Two identical plates, face to face, hold the ten rollers of a mecanum wheel. Please design the plate for wheels whose rollers slant as given below; a car has four of them, so 4,000 a year.

The plate's outer face is z = 0, with z toward the other plate, whose outer face is at z = 35. The hub has a 15 mm spigot and an end face at z = 1.5, with M2 threads on radius 11.5 at 60, 180 and 300 degrees. Screw heads must lie flush.

The first roller's axis passes through (31, 0, 17.5) in the direction (0, 1, 1); the others follow every 36 degrees. Each roller turns on a 2 mm axle with a sleeve 32.4 mm long, which is clamped between the two plates' supports.

The wheel rolls at a radius of 37.5 mm on hard floors, and the plate must not touch them. One roller may carry the wheel's whole 20 N, plus 11 N along its axle.

Each axle needs a flat seat square to it, at 45 degrees to the wheel. Tabs folded from the plate give that without a mould: 1.5 mm aluminium 5052 is laser-cut, the ten tabs are bent up, and the plate is countersunk and tumbled.

Each tab is 7.4 mm wide with a 2.2 mm hole. The wheel's load acts mostly in the tab's own plane, where it is stiff. The 11 N along the axle bends it over the 7.1 mm from fold to hole: 78 / 2.78 = 28 MPa.

Floor clearance shapes the tab's end. Its rounded tip is centred 0.6 mm nearer the wheel's centre than the hole, so it passes the floor by about 1 mm.

A 2 mm relief with a round end runs beside each fold, so the bend does not tear into the disc. The bore is 15.2 mm on the hub's spigot. The countersinks are 4.4 mm across and 1 mm deep, which leaves 0.5 mm of straight hole.

The model, in build123d:

```python
"""Right-hand wheel plate."""

import math
from build123d import *

UP = (Align.CENTER, Align.CENTER, Align.MIN)
FLIP = Rot(180, 0, 0)
CLEAR = {2: 2.4, 2.5: 2.9, 3: 3.4, 4: 4.5}  # clearance holes, ISO 273 medium
SHEET = 2  # every fold has an inside radius of one thickness
WHEEL_W = 35
ROLLERS, ROLLER_ANGLE, ROLLER_CIRCLE_R = 10, 45, 31
PLATE_T, PLATE_BORE, TAB_W, TAB_FOLD, TAB_HOLE = 1.5, 15.2, 7.4, 7.5, 2.2
TAB_CIRCLE_R = ROLLER_CIRCLE_R - 0.6  # the tabs stand in from their holes, so that they pass the floor by 1
TOOTH_TIP, PLATE_SLOT_W, PLATE_SLOT_END = 4, 2, 4.3  # along the rim, from a roller's middle
TAB_REACH = (WHEEL_W / 2 - TAB_FOLD) * math.sin(math.radians(ROLLER_ANGLE))  # from the fold to the hole
HUB_SCREW_R = 11.5
HUB_SCREWS = 3
HUB_SCREW_START = 60
PLATE_SCREW = 2
COUNTERSINK_D = 4.4


def folded_section(*points, thickness=SHEET):
    """Section of a folded strip: one face runs through the points, the metal lies to its left."""
    corners = [Vector(p) for p in points]
    normals = [Vector(-(b - a).Y, (b - a).X).normalized() for a, b in zip(corners, corners[1:])]
    pairs = list(zip([normals[0], *normals], [*normals, normals[-1]]))
    others = [c + (m + n) * thickness / (1 + m.dot(n)) for c, (m, n) in zip(corners, pairs)]
    with BuildSketch(mode=Mode.PRIVATE) as section:
        Polygon(*others[::-1], *corners, align=None)
        for corner, other, (m, n) in list(zip(corners, others, pairs))[1:-1]:
            outside, inside = (corner, other) if m.cross(n).Z > 0 else (other, corner)
            fillet(section.vertices().sort_by_distance(inside)[0], thickness)
            fillet(section.vertices().sort_by_distance(outside)[0], 2 * thickness)
    return section.sketch


def make_left_hand_plate():
    """The face that shows is z = 0; the tabs rise toward the other plate."""
    inner, outer = TAB_CIRCLE_R - TAB_W / 2, TAB_CIRCLE_R + TAB_W / 2
    rise = Vector(0, 1, 0).rotate(Axis.X, ROLLER_ANGLE)
    eye = Vector(ROLLER_CIRCLE_R, TAB_FOLD, 0) + rise * TAB_REACH
    section = folded_section((PLATE_SLOT_END, 0), (TAB_FOLD, 0), (eye.Y, eye.Z), thickness=PLATE_T)
    with BuildPart() as tab:
        with BuildSketch(Plane.YZ.offset(inner)):
            add(section)
        extrude(amount=TAB_W)
        with Locations(Location(eye, (ROLLER_ANGLE, 0, 0))):
            with Locations((TAB_CIRCLE_R - ROLLER_CIRCLE_R, 0)):
                Cylinder(TAB_W / 2, PLATE_T, align=UP)
            Cylinder(TAB_HOLE / 2, PLATE_T, align=UP, mode=Mode.SUBTRACT)
    tooth = [(outer, TOOTH_TIP), (outer, PLATE_SLOT_END), (inner - PLATE_SLOT_W, PLATE_SLOT_END)]
    with BuildPart() as plate:
        with BuildSketch():
            Polygon(*[Vector(p).rotate(Axis.Z, k * 360 / ROLLERS) for k in range(ROLLERS) for p in tooth], align=None)
            with PolarLocations(inner - PLATE_SLOT_W / 2, ROLLERS), Locations((0, PLATE_SLOT_END)):
                Circle(PLATE_SLOT_W / 2, mode=Mode.SUBTRACT)  # the round end of each relief
            Circle(PLATE_BORE / 2, mode=Mode.SUBTRACT)
        extrude(amount=PLATE_T)
        with Locations(FLIP), PolarLocations(HUB_SCREW_R, HUB_SCREWS, HUB_SCREW_START):
            CounterSinkHole(CLEAR[PLATE_SCREW] / 2, COUNTERSINK_D / 2, counter_sink_angle=90)
        with PolarLocations(0, ROLLERS):
            add(tab.part)
    return plate.part


left = make_left_hand_plate()
with BuildPart() as plate:
    mirror(left, about=Plane.XZ)

result = plate.part
```
